- A removable deck in a laboratory analyzer has long slots, through which upright fins carry the vessel racks. This part keeps liquid spilled on the deck from running down a slot onto the slide below.
- Slot: 11 x 260 mm, corner radius 2 mm, in a flat powder-coated aluminium deck.
- Fin: 8 mm thick and 64 mm long, centred across the slot. It travels 190 mm and stops 3 mm short of each end.
- Overhead: a flat carrier plate passes 5 mm above the deck and must not touch.
- Beside the slot, at least 50 mm of deck is free.
- Liquids: buffer, dilute reagents, water. No mechanical load.
- Two per machine, 800 a year.

Height is the main choice. The carrier passes 5 mm above the deck, so a lip of 3 mm holds back a spill and leaves 2 mm of running clearance.

The lip is one closed ring, because a joint at a corner would be the first place to leak. Its inside repeats the slot, 11 x 260 mm with 2 mm corners, so it takes nothing from the fin's 1.5 mm of side clearance. A rim 5 mm wide gives a continuous bonding face all round; outside it measures 21 x 270 mm with 7 mm corners.

ABS sheet stands up to watery spills and needs no coating. A CNC router cuts the ring from it without a mould; a 3 mm cutter gets into the 2 mm inside corners. The ring must not be laser-cut: ABS melts at the edge and gives off toxic fumes, hydrogen cyanide among them.

The part in FreeCAD (millimetres):

```python
"""Slot lip."""

import FreeCAD as App
import Part
from FreeCAD import Vector

FIN_SIZE = (8, 64)
RACK_TRAVEL = 190
RACK_SLOT, LIP_W, LIP_T = (FIN_SIZE[0] + 3, RACK_TRAVEL + FIN_SIZE[1] + 6), 5, 3


def centred(w, h, r):
    """A plate of thickness LIP_T, centred on the Z axis, with rounded corners."""
    plate = Part.makeBox(w, h, LIP_T, Vector(-w / 2, -h / 2, 0))
    corners = [e for e in plate.Edges if e.BoundBox.ZLength > LIP_T / 2]
    return plate.makeFillet(r, corners)


w, length = RACK_SLOT
lip = centred(w + 2 * LIP_W, length + 2 * LIP_W, 2 + LIP_W)
lip = lip.cut(centred(w, length, 2))

result = lip
Part.show(result)
```
